Two 708 angular contact bearings (8 × 22 × 7 mm) carry a vertical ball screw and stand 0.7 mm proud of their seat in a 38 mm round boss, which has four M3 threads on a 30 mm circle. The part wanted holds their outer rings down against a peak thrust of 255 N, stays clear of the inner rings (12.5 mm across) and of the 12 mm screw, and locates a rubber end-stop sleeve by its nose, 18.3 mm across and 3 long. It works inside a closed robot head, 200 a year.

Clamping and locating share one flat ring. It is turned from free-cutting steel and faced on both sides, because one face presses on the bearing and the other carries the rubber stop.

The outside is 38 mm, flush with the boss. The 18 mm bore does two things. It lets the retainer cover the outer ring's whole face while clearing the inner ring by 2.7 mm. It also grips the sleeve's nose with 0.3 mm of interference, so the stop needs no glue.

At 4 mm thick the ring takes the whole 3 mm nose and keeps it 1 mm off the bearing. Four 3.4 mm holes on the 30 mm circle pass the screws; peak thrust is only 64 N for each. The ring stands off the boss by the bearings' 0.7 mm, so the screws always load the bearings. It is blackened against rust.

CAD program (build123d, mm):

```python
"""Z retainer."""

import math
from build123d import *

UP = (0, 0, 1)
DOWN = (0, 0, -1)
XP = (1, 0, 0)
YP = (0, 1, 0)
LOW, HIGH = (Align.CENTER, Align.CENTER, Align.MIN), (Align.CENTER, Align.CENTER, Align.MAX)
CLEAR = {3: 3.4, 4: 4.5, 5: 5.5, 6: 6.6}
RETAINER_T = 4
Z_RETAINER_D = 38
Z_RETAINER_BORE = 18
Z_RETAINER_PCD = 30


def at(point, way=UP, turn=0):
    """A place with its z along way."""
    across = XP if abs(way[0]) < 0.9 else YP
    normal = Vector(way).normalized()
    return Location(Plane(point, x_dir=Vector(across) - normal * normal.dot(Vector(across)), z_dir=normal)) * Rot(0, 0, turn)


def polar(radius, angle, centre=(0, 0)):
    return centre[0] + radius * math.cos(math.radians(angle)), centre[1] + radius * math.sin(math.radians(angle))


def bolt_circle(diameter, angles=(45, 135, 225, 315), centre=(0, 0)):
    return [polar(diameter / 2, a, centre) for a in angles]


def on_z(z, points):
    return [(x, y, z) for x, y in points]


def disc(d, z0, z1, centre=(0, 0), mode=Mode.ADD):
    with Locations((*centre, min(z0, z1))):
        Cylinder(d / 2, abs(z1 - z0), align=LOW, mode=mode)


def bore(way, points, d, depth, lead=0):
    """Holes into a face that looks along way, with a lead-in chamfer."""
    with Locations(*[at(p, way) for p in points]):
        Cylinder(d / 2, depth, align=HIGH, mode=Mode.SUBTRACT)
        if lead:
            Cone(d / 2, d / 2 + lead, lead, align=HIGH, mode=Mode.SUBTRACT)


def sleeve(outside, inside, length):
    with BuildPart() as part:
        disc(outside, 0, length)
        disc(inside, 0, length, mode=Mode.SUBTRACT)
    return part.part


with BuildPart() as part:
    add(sleeve(Z_RETAINER_D, Z_RETAINER_BORE, RETAINER_T))
    bore(DOWN, on_z(0, bolt_circle(Z_RETAINER_PCD)), CLEAR[3], RETAINER_T)

result = part.part
```
